In a mopping robot, two spindles, their gears and motor rise and fall together by 13 mm; this upper half of the gear case carries them. The datum is midway between the spindles, on the motor's mounting face. Spindle bearings, 16 mm outside and 5 wide, sit at (0, ±63), and an RS-365 motor (8 mm boss, M2.5 holes 16 mm apart) at (-12.9, -6.8). Gear pins of 2 mm stand at (-9.4, 3.1), (-8.1, 17.6) and (18.9, ±22.4); gears measure up to 46.4 mm. The cover meets the case 12.2 mm below the datum. Two fixed 5 mm posts at (0, ±97) guide the unit. Round each post a spring, 10.2 mm in bore, presses down with up to 5.4 N. A 6 mm crank pin lifts with 13 N at (0, 16), 19.7 mm above the datum. A light fork at (-45, -10) must sense the low position. Surroundings are wet; 300,000 a year.

Long guides and true bearings matter most here, so the case is moulded in 30% glass-filled nylon, as a tray with 1.6 mm walls. Sleeves rise 26 mm round the posts, inside the springs, which press on ears 2.8 mm thick. One sleeve has a round bore, 6.2 mm at its top and drafted to 6.7 mm at its foot, for a PTFE liner 0.5 mm thick. The other is drawn out by 0.6 mm each way toward its fellow, because posts 194 mm apart never match a moulding exactly.

The crank lifts under a tab on the line between the posts, so the case does not tip fore and aft. Sideways it could jam: the crank pulls 16 mm off the middle, and only the round sleeve, 27.6 mm long, resists. On the way down only the springs and the weight drive the case; they press in the middle, 97 mm from that sleeve, so it would lock once friction passes 27.6 / (2 × 97) = 0.14, and dry glass-filled nylon on steel has about 0.3. The PTFE liner brings friction down to about 0.1. It is a tube of 5.2 mm bore, as long as the sleeve and etched outside so that glue holds on it; a mandrel keeps it straight while the glue sets and fills the bore's draft. The tab is 18 mm wide and 2.5 mm thick; 13 N about 3 mm from its root gives 2 MPa. A wall with two ribs carries it, and a slide in the mould forms its underside.

The bearing seats stand out by 4.4 mm, which leaves the inside free for the gears. They are 15.95 mm wide, for a light press. A thin vane on the edge enters the light fork. Five bosses take the cover's screws.

CAD program (FreeCAD, mm):

```python
"""Mop case, built upside down: the origin is the brief's datum, and +z points down to the cover."""

import math
import FreeCAD as App
import Part
from FreeCAD import Vector

DRAFT = 0.6
SMALL_SCREW = 2.2                             # thread-forming screws, pilot 0.8 d
LAND = 2.7
BEARING_GRIP = 0.05
KNURLED = -0.015
SHIFT = 0.3
FIRST = (0.5, 12, 30)
SECOND = (0.6, 12, 36)
MOP_STAGES = [FIRST, SECOND, (0.8, 12, 56), (0.8, 56, 56)]                          # 35 : 1
CASE_WALL = 1.6
CASE_RIM = 12.2
SEAT = 4.4
GEAR_PIN = 2.0
RS365 = (2.3, 8, 16, 2.5)
MOP = (98, 63)
MOP_STROKE, MOP_LIFTED = 13, 2                # the pads go from 1 below the floor to 12 above it; as drawn they are 2 up
MOP_CASE_TOP = 44.3
MOP_PIN = (98, 97)
MOP_SLEEVE = 26
MOP_EAR = 1.2
MOP_LINER = 0.5                               # PTFE tube, glued into the round sleeve; bare nylon would lock on the post
CAM = (-16, 65.5)
CAM_D = 6
Z = Vector(0, 0, 1)


def out_at(r, angle, about=(0, 0)):
    return about[0] + r * math.cos(math.radians(angle)), about[1] + r * math.sin(math.radians(angle))


def disc(d, at=(0, 0)):
    def wire(z, grow=0):
        centre = Vector(at[0], at[1], z)
        # the seam lies at -x, clear of the case's walls
        return Part.Wire([Part.Circle(centre, Z, d / 2 + grow).toShape().rotated(centre, Z, 180)])
    return wire


def rect(x0, x1, y0, y1):
    def wire(z, grow=0):
        a, b, c, d = x0 - grow, x1 + grow, y0 - grow, y1 + grow
        return Part.makePolygon([Vector(a, c, z), Vector(b, c, z), Vector(b, d, z), Vector(a, d, z), Vector(a, c, z)])
    return wire


def wrap(*circles):
    """A band drawn counter-clockwise round circles (x, y, r)."""
    def wire(z, grow=0):
        cs, runs = [(Vector(x, y, z), r + grow) for x, y, r in circles], []
        for (a, ra), (b, rb) in zip(cs, cs[1:] + cs[:1]):
            d = (b - a) * (1 / (b - a).Length)
            slope = (ra - rb) / (b - a).Length
            n = d * slope + Vector(d.y, -d.x, 0) * math.sqrt(1 - slope * slope)
            runs.append((n, a + n * ra, b + n * rb))
        edges = []
        for (c, r), (n0, _, p0), (n1, p1, p2) in zip(cs, runs[-1:] + runs[:-1], runs):
            sweep = math.degrees(math.atan2(n0.cross(n1).z, n0.dot(n1))) % 360
            middle = c + App.Rotation(Z, sweep / 2).multVec(n0) * r
            edges.append(Part.Arc(p0, middle, p1).toShape())
            edges.append(Part.LineSegment(p1, p2).toShape())
        return Part.Wire(edges)
    return wire


def slot(a, b, width):
    return wrap((*a, width / 2), (*b, width / 2))


def stepped(outline, *levels):
    """A ruled solid through the outline at (height, grow)."""
    return Part.makeLoft([outline(z, grow) for z, grow in levels], True, True)


def prism(outline, z0, z1, draft=0.0, grow=0.0):
    """The outline extruded from z0 to z1, narrowing by the draft."""
    if draft:
        return stepped(outline, (z0, grow), (z1, grow - lean(z1 - z0, draft)))
    return Part.Face(outline(min(z0, z1), grow)).extrude(Vector(0, 0, abs(z1 - z0)))


def lean(height, draft=DRAFT):
    return abs(height) * math.tan(math.radians(draft))


def fitted(outline, z0, z1, way=1):
    """A bore (way 1) or spigot (way -1) that is parallel over its land at z0, and drafted from there to z1."""
    land = z0 + math.copysign(LAND, z1 - z0)
    return stepped(outline, (z0, 0), (land, 0), (z1, way * lean(z1 - land)))


def seat(outline, z0, z1, way=1):
    """A close fit: its land at z0, a chamfer that leads in, and a relief that is drafted from there to z1."""
    up = math.copysign(1, z1 - z0)
    return stepped(outline, (z0, 0), (z0 + up * LAND, 0), (z0 + up * (LAND + 0.4), way * 0.3), (z1, way * (0.3 + lean(z1 - z0 - up * LAND, 1.5))))


def pad(part, outlines, z0, z1, draft=DRAFT):
    """Extrusion feature; low walls need no draft."""
    return part.multiFuse([prism(o, z0, z1, draft * (abs(z1 - z0) > 2.9)) for o in outlines]).removeSplitter()


def pocket(part, outlines, z0, z1, draft=DRAFT, grow=0.0):
    """Cut feature, from its mouth at z0 to its floor at z1."""
    return part.cut([prism(o, z0, z1, draft * (abs(z1 - z0) > 2.9), grow) for o in outlines])


def discs(d, places):
    return [disc(d, at) for at in places]


def both(*places):
    """The places and their mirror images across y = 0."""
    return [(x, side * y) for x, y in places for side in (-1, 1)]


def bosses(part, places, z0, z1, screw, depth):
    """Screw bosses from their foot at z0 to their face at z1, with pilot holes."""
    way = math.copysign(1, z1 - z0)
    part = pad(part, discs(2.2 * screw + 2 * lean(z1 - z0), places), z0, z1)
    return pocket(part, discs(0.8 * screw, places), z1, z1 - way * depth)


def spacing(stage):
    """Pinions are shifted out and their wheels in; wheels that also mesh with their like are unshifted."""
    module, driving, driven = stage
    return module * ((driving + driven) / 2 + shift_of(driving) + shift_of(driven))


def shift_of(teeth):
    return SHIFT if teeth == 12 else 0 if teeth in (36, 56) else -SHIFT


def train(stages, ways, end):
    """Centre of each shaft from the motor on; ways: the direction of each stage; end: where the last shaft lies."""
    shafts = [(0, 0)]
    for stage, way in zip(stages, ways):
        shafts.append(out_at(spacing(stage), way, shafts[-1]))
    dx, dy = end[0] - shafts[-1][0], end[1] - shafts[-1][1]
    return [(x + dx, y + dy) for x, y in shafts]


MOP_WAY = math.degrees(math.asin((MOP[1] - spacing(MOP_STAGES[3]) / 2) / spacing(MOP_STAGES[3])))
MOP_TRAIN = train(MOP_STAGES, [70, 85, 10, 180 - MOP_WAY], (0, MOP[1]))
MOP_FAR = train([MOP_STAGES[3]] * 2, [-90, 180 + MOP_WAY], (0, -MOP[1]))[1:]
MOP_SCREWS = both((-21, 42), (29, 52)) + [(41, 0)]


def motor_screws(shafts, face=RS365):
    """The motor's two holes lie square to its first stage."""
    a, b = shafts[:2]
    way = math.degrees(math.atan2(b[1] - a[1], b[0] - a[0]))
    return [out_at(face[2] / 2, way + turn, a) for turn in (90, -90)]


def case_face(part, outer, way, pins, pin_fit, bearings):
    """Pin holes with lead-ins and bearing seats in one wall of a gear case; way points from its outer face inward."""
    inner, d = outer + way * CASE_WALL, GEAR_PIN + pin_fit
    part = pad(part, discs(5, pins), inner, inner + way * 0.5)
    part = part.cut([stepped(o, (outer, 0), (inner + way * 0.1, 0), (inner + way * 0.5, 0.3)) for o in discs(d, pins)])
    part = pad(part, discs(20, bearings), outer, outer - way * SEAT, 1.5)
    part = part.cut([seat(o, outer + way * (5 - SEAT), outer - way * SEAT) for o in discs(16 - BEARING_GRIP, bearings)])
    return pocket(part, discs(12, bearings), outer, inner)


def gear_tray(outline, shafts, pins, bearings, screws, face=RS365):
    part = prism(outline, CASE_RIM, 0, DRAFT)
    part = pocket(part, [outline], CASE_RIM, CASE_WALL, grow=-CASE_WALL)
    part = case_face(part, 0, 1, pins, KNURLED, bearings)
    part = pocket(part, [disc(face[1] + 0.1, shafts[0])] + discs(face[3] + 0.2, motor_screws(shafts, face)), 0, CASE_WALL)
    return bosses(part, screws, CASE_WALL, CASE_RIM, SMALL_SCREW, CASE_RIM - CASE_WALL)


MOP_IDLERS = [MOP_TRAIN[3], MOP_FAR[0]]
MOP_OUTPUTS = [MOP_TRAIN[4], MOP_FAR[1]]
MOP_PINS = MOP_TRAIN[1:3] + MOP_IDLERS
MOP_OUTLINE = wrap((0, -MOP[1], 25.6), (*MOP_FAR[0], 25.6), (*MOP_TRAIN[3], 25.6), (0, MOP[1], 25.6), (*MOP_TRAIN[0], 15.2))
CAM_THROW = MOP_STROKE / 2
LIFT_SWITCH = (53, 10)
LIFT_VANE = rect(LIFT_SWITCH[0] - MOP[0] - 2.5, -27, -LIFT_SWITCH[1] - 0.8, -LIFT_SWITCH[1] + 0.8)
LIFT_TAB = CAM[1] + CAM_D / 2 - CAM_THROW + MOP_LIFTED

ears, tab, y = both((MOP_PIN[0] - MOP[0], MOP_PIN[1])), MOP_CASE_TOP - LIFT_TAB, -CAM[0]
LIFT_TAB_ROOM = Part.makeBox(83, 19, -tab, Vector(-80, y - 9.5, tab))
MOP_EARS = [slot((ex, ey), (ex, 0.85 * ey), 13) for ex, ey in ears]
guides = [slot((0, -MOP_PIN[1] - 0.6), (0, -MOP_PIN[1] + 0.6), 5.2), disc(5.2 + 2 * MOP_LINER, ears[1])]   # the slot takes up the pins' pitch

case = gear_tray(MOP_OUTLINE, MOP_TRAIN, MOP_PINS, MOP_OUTPUTS, MOP_SCREWS)
case = pad(case, MOP_EARS, -MOP_EAR, CASE_WALL)
case = pad(case, discs(9.6, ears), -MOP_EAR, -MOP_SLEEVE)
case = pad(case, [LIFT_VANE], 0, 2.8)       # darkens the light fork while the mops are down
case = case.cut([fitted(o, -MOP_SLEEVE, CASE_WALL) for o in guides])
case = pad(case, [rect(-1.8, 5.7, y - 9, y + 9)] + [rect(5, 11, y + k - 0.9, y + k + 0.9) for k in (-6, 6)], 0, tab - 2.5)
case = case.cut(LIFT_TAB_ROOM).removeSplitter()

result = case
Part.show(result)
```
